- Closes the underside of a welded tracked hull and carries its batteries. One per machine, 20 a year.
- Datum: hull centre line, and the inner face of the front plate.
- Side plates stand at ±322 mm; the rear plate begins 1,800 mm back.
- It rests on two bars, 25 wide along the side plates, from 60 to 1,560 back, and on four 10 mm ribs at 505, 775, 1,045 and 1,315.
- Two batteries of 68 kg: M8 at ±276 across; 594, 910, 1,180 and 1,496 back.
- Inverter of 32 kg: M8 at ±226; 177 and 363 back.
- Charger of 5 kg: M8 at ±186; 1,030 back.
- An M6 earth stud stands 100 to the left, 70 back.
- The units are screwed down from above; nobody can hold a nut below.
- Stones strike it from underneath.

The plate has to carry 173 kg of electrics and take knocks from below, with every screw worked from above.

It is one S355 plate, 644 x 1,800 x 5, laser-cut with all its holes and welded into the hull. 5 mm is enough because the supports are close. The ribs stand 270 mm apart, and the battery screws sit only 21 mm inside the side bars, so the plate hardly bends there. The 32 kg inverter lies in a wider bay, 500 mm long, with its screws 71 mm inside the bars.

A tapped M8 hole would have just four turns of thread in 5 mm. The fourteen fixing holes are therefore 11 mm, for flush rivet nuts that are set from above and give a full thread. The charger's holes clear the nearest rib by 4.5 mm to the edge. Once set, their nuts bulge to about 15 mm under the plate, which leaves only some 2.5 mm, too little for a fillet weld. The front side of the rib at 1,045 therefore stays unwelded for 30 mm at each of these two holes.

One 6 mm hole takes the earth stud. The corners are rounded by 3 mm.

The part in CadQuery (millimetres):

```python
"""Hull floor.

X = 0 is the hull's centre line, with left, as seen from the front, at -X. Y runs back, and Y = 0 lies 220 behind the front plate's inner face.
Z = 0 is the ground, 205 below the plate's upper face.
"""

import cadquery as cq

RIVET_NUT = {6: (9, 14), 8: (11, 17)}  # flush rivet nuts: hole, long


def pm(size, middle=0):
    return middle - size, middle + size


def mounts(length, width, places, screw):
    """The screws of a bought box on two mounting ears, at all its places."""
    rows = pm(width / 2 - 4 * screw) if width > 140 else [0]
    return [(x, place + y) for place in places for x in pm(length / 2 + 2 * screw) for y in rows]


FRAME_REAR = 1580
HULL_X, HULL_T, HULL_BOTTOM, HULL_FRONT, END_T = 330, 8, 120, -226, 6
HULL_IN = HULL_X - HULL_T
TRACK_BEAM_H = 80
FLOOR_T = 5
FLOOR = HULL_BOTTOM + TRACK_BEAM_H + FLOOR_T
# length, width, places along Y, screw
BATTERY = (520, 380, (532, 1118), 8)
INVERTER = (420, 250, (50,), 8)
CHARGER = (340, 130, (810,), 8)
STUD = (6, 16)
HULL_EARTH = (-100, -150)

front = HULL_FRONT + END_T

result = (
    cq.Workplane("XY", origin=(0, (front + FRAME_REAR) / 2, FLOOR - FLOOR_T))
    .rect(2 * HULL_IN, FRAME_REAR - front)
    .extrude(FLOOR_T)
    .edges("|Z")
    .fillet(3)
    .faces(">Z")
    .workplane(origin=(0, 0, FLOOR))
    .pushPoints(mounts(*BATTERY) + mounts(*INVERTER) + mounts(*CHARGER))
    .hole(RIVET_NUT[8][0])
    .pushPoints([HULL_EARTH])
    .hole(STUD[0])
)
```
